This plate carries the left leg of a walking trainer on four rail carriages, so that the leg can be set sideways; a foot load of 1,000 N twists it by 644 N m about the horizontal arm tube, and 100 are needed a year. From the carriages' common centre, their centres lie ±32 mm across and ±42 mm up, each 34 mm high with four M4 threads on a 26 mm square; the S355 arm tube, 38 mm thick, runs outward from 30 mm inboard with its axis 5.5 mm behind the carriages' faces, and a 30 mm S355 brace rises from below on a flat cap, 46 mm inboard and 67 mm down. A screw nut's carrier takes two M5 screws 48 mm inboard, ±8 mm up; a housing leaves 62 mm above and below, with an opening at the bottom from 68 mm inboard to 8 mm outboard.

Twist between tube and carriages is the problem, and S355 is chosen to weld to both tubes. The plate is laser-cut from 12 mm. Welding would pull the carriages' seats out of plane, so they are faced by 0.5 mm and drilled afterwards.

The tube lies in a fork along 102 mm, with welds on both sides. Past the body the prongs taper from 14 to 3 mm over 19 mm, so the welds take up the torque gradually instead of at one hard end. A precision tube can be 0.15 mm over size and a laser-cut slot 0.2 mm under, so a fork of the tube's own 38 mm could be 0.35 mm too tight. The fork is therefore 38.4 mm wide; the welds bridge the 0.2 mm on each side.

Below, a neck 68 mm wide goes through the housing's opening to the brace's cap. It is made as wide as the opening comfortably allows, because the brace bends it across its 12 mm thickness. An 18 mm tongue locates the cap.

The body is 122 mm high, 1 mm clear of the housing at top and bottom. A 22 × 30 mm notch between the upper carriages' screws removes metal that carries little.

The model, in build123d:

```python
"""Left slide plate."""

import math
from build123d import *

BLOCK_HOLES = 26
ARM_D = 38
FORK_PLAY = 0.4  # it lets in a tube 0.15 over size where the slot is cut 0.2 under
ARM_START = 138
SLIDE_X, SLIDE_ENDS, SLIDE_H, SLIDE_T, SLIDE_SKIM, SLIDE_LAND, SLIDE_NOTCH = 168, (-64, 53), 122, 12, 0.5, 24, (22, 30)
PRONG_L, PRONG_ROOT, PRONG_TIP = 19, 14, 3  # the slide plate's fork tapers along the arm tube, so that its welds take up the torque gradually
WIDTH_RAIL_Z = 42
WIDTH_BLOCK_X = 32
NUT_X = 120
BRACE_X = 122
BRACE_NECK = (68, 6)
BRACE_TONGUE = (18, 7)
BRACE_CAP_Z = -SLIDE_H / 2 - BRACE_NECK[1]
CLEAR = {2.5: 2.9, 3: 3.4, 4: 4.5, 5: 5.5, 6: 6.6, 8: 9, 10: 11}  # ISO 273, medium
X = Vector(1, 0, 0)
Y = Vector(0, 1, 0)
CUT, CENTRE = Mode.SUBTRACT, [(0, 0)]


def grid(w, h, at=(0, 0)):
    return [(at[0] + a, at[1] + b) for a in sorted({-w / 2, w / 2}) for b in sorted({-h / 2, h / 2})]


def span(size, at=0):
    return at - size / 2, at + size / 2


SLIDE_SCREWS = [p for at in grid(2 * WIDTH_BLOCK_X, 2 * WIDTH_RAIL_Z) for p in grid(BLOCK_HOLES, BLOCK_HOLES, at)]


def front(y):
    return Plane((0, y, 0), X, -Y)


def outline(*corners):
    """A sketch through corners (x, y) or (x, y, radius)."""
    points, runs = [Vector(c[0], c[1]) for c in corners], []
    for k, p in enumerate(points):
        r = corners[k][2] if len(corners[k]) > 2 else 0
        a, b = (points[k - 1] - p).normalized(), (points[(k + 1) % len(points)] - p).normalized()
        half = math.radians(a.get_angle(b)) / 2
        runs.append((p + a * (r / math.tan(half)), p + (a + b).normalized() * (r / math.sin(half) - r), p + b * (r / math.tan(half))) if r else (p,))
    with BuildSketch() as sketch:
        with BuildLine():
            for k, run in enumerate(runs):
                if (runs[k - 1][-1] - run[0]).length > 1e-6:
                    Line(runs[k - 1][-1], run[0])
                if len(run) == 3:
                    ThreePointArc(*run)
        make_face()
    return sketch.sketch


def oblong(x, y, r=0):
    return outline((x[0], y[0], r), (x[1], y[0], r), (x[1], y[1], r), (x[0], y[1], r))


def prism(sketch, z, on=Plane.XY, mode=Mode.ADD):
    extrude(on.offset(z[0]) * sketch, z[1] - z[0], dir=on.z_dir, mode=mode)


def block(x, y, z, r=0, on=Plane.XY, mode=Mode.ADD):
    prism(oblong(x, y, r), z, on, mode)


def boss(d, z, at=CENTRE, on=Plane.XY, mode=Mode.ADD):
    with Locations(on.offset((z[0] + z[1]) / 2)):
        with Locations(*at):
            Cylinder(d / 2, z[1] - z[0], mode=mode)


def drill(on, at, d, depth):
    boss(d, (-depth, 0), at, on, CUT)


side = 1

(x0, x1), (z0, z1), tongue, fork = SLIDE_ENDS, span(SLIDE_H), span(BRACE_TONGUE[0], BRACE_X - SLIDE_X), ARM_START - SLIDE_X
neck, tip, slot = x0 + BRACE_NECK[0], BRACE_CAP_Z - BRACE_TONGUE[1], (ARM_D + FORK_PLAY) / 2
prong = [(x1, z1, 5), (x1, slot + PRONG_ROOT, 12), (x1 + PRONG_L, slot + PRONG_TIP, 1), (x1 + PRONG_L, slot, 1), (fork - 4, slot, 4)]
notch = [(SLIDE_NOTCH[0] / 2, z1, 5), (SLIDE_NOTCH[0] / 2, z1 - SLIDE_NOTCH[1], 8)]  # between the upper blocks
with BuildPart() as plate:
    prism(outline((x0, BRACE_CAP_Z), (tongue[0], BRACE_CAP_Z), (tongue[0], tip, 2), (tongue[1], tip, 2), (tongue[1], BRACE_CAP_Z), (neck, BRACE_CAP_Z), (neck, z0, 5),
                  *[(x, -z, r) for x, z, r in prong], *prong[::-1], *notch, *[(-x, z, r) for x, z, r in notch[::-1]], (-x1, z1, 5), (-x1, SLIDE_LAND, 12), (x0, 0, 12)), span(SLIDE_T), front(0))
    for land in ((SLIDE_LAND, SLIDE_H), (z0, -SLIDE_LAND)):  # the blocks' seats
        block((x0, x1 + PRONG_L), span(2 * SLIDE_SKIM, -side * SLIDE_T / 2), land, mode=CUT)
    drill(front(-SLIDE_T / 2), SLIDE_SCREWS, CLEAR[4], SLIDE_T)
    drill(front(-SLIDE_T / 2), grid(0, 16, (NUT_X - SLIDE_X, 0)), CLEAR[5], SLIDE_T)

result = plate.part
```
